- Holds a compressed-air filter regulator upright above a furnace's steel deck, where the operator sets it by hand.
- Regulator: body 56 wide and 64 mm high, flat back with two M5 holes on its centre line, 20 mm above and below its middle, 10 deep.
- Its filter bowl hangs to 84 mm below the middle, its knob rises to 94 mm above.
- Air ports open at both sides of the body, 30 mm in front of its back, and need room for fittings.
- Deck: flat mild steel plate, 6.35 mm, painted after welding.
- Load: the regulator weighs 0.6 kg; a hand may push the knob with 100 N.
- 12 a year.

An upright strip of plate, welded to the deck by its foot, is all this needs; a bent foot would only add screws.

The regulator's middle sits 144 mm above the deck, so its bowl clears the plate below by 60 mm. The bowl reaches 52 mm below the body and comes off downward, so the filter can be cleaned in place, once the air is shut off and vented. With the middle at 92 mm the bowl would clear the deck by only 8 mm, and the regulator would have to leave the bracket first. The knob's top is 238 mm above the deck, and the conduit to the clamp buttons crosses there at about 200 mm: its designer is asked to lead it over the knob, at least 260 mm above the deck. The strip runs 40 mm above the middle, 184 mm in all, and backs the body over its full height. It is 50.8 mm wide, less than the body's 56, so both side ports stay free.

A push of 100 N on the knob acts 238 mm above the weld. In mild steel 6.35 mm thick the stress is 100 × 238 / (50.8 × 6.35² / 6) = 70 MPa, which is safe.

Two 5.5 mm holes, 40 mm apart, take M5 screws from behind. The blank is cut from plate with no bends.

The model, in CadQuery:

```python
"""Regulator bracket.

The origin is the middle of the regulator's back; y points up and z toward the regulator. The deck is at y0.
"""

import cadquery as cq

T6 = 6.35
PED_H = 935
REGULATOR_AT = (476, 250, 1079)  # high enough for the filter bowl to come off downward

REGULATOR_SCREWS = [(0, -20), (0, 20)]

y0 = PED_H - REGULATOR_AT[2]

bracket = (
    cq.Workplane("XY", origin=(0, 0, -T6))
    .center(0, (y0 + 40) / 2)
    .rect(50.8, 40 - y0)
    .extrude(T6)
)
screw_holes = (
    cq.Workplane("XY", origin=(0, 0, -T6))
    .pushPoints(REGULATOR_SCREWS)
    .circle(5.5 / 2)
    .extrude(T6)
)

result = bracket.cut(screw_holes)
```
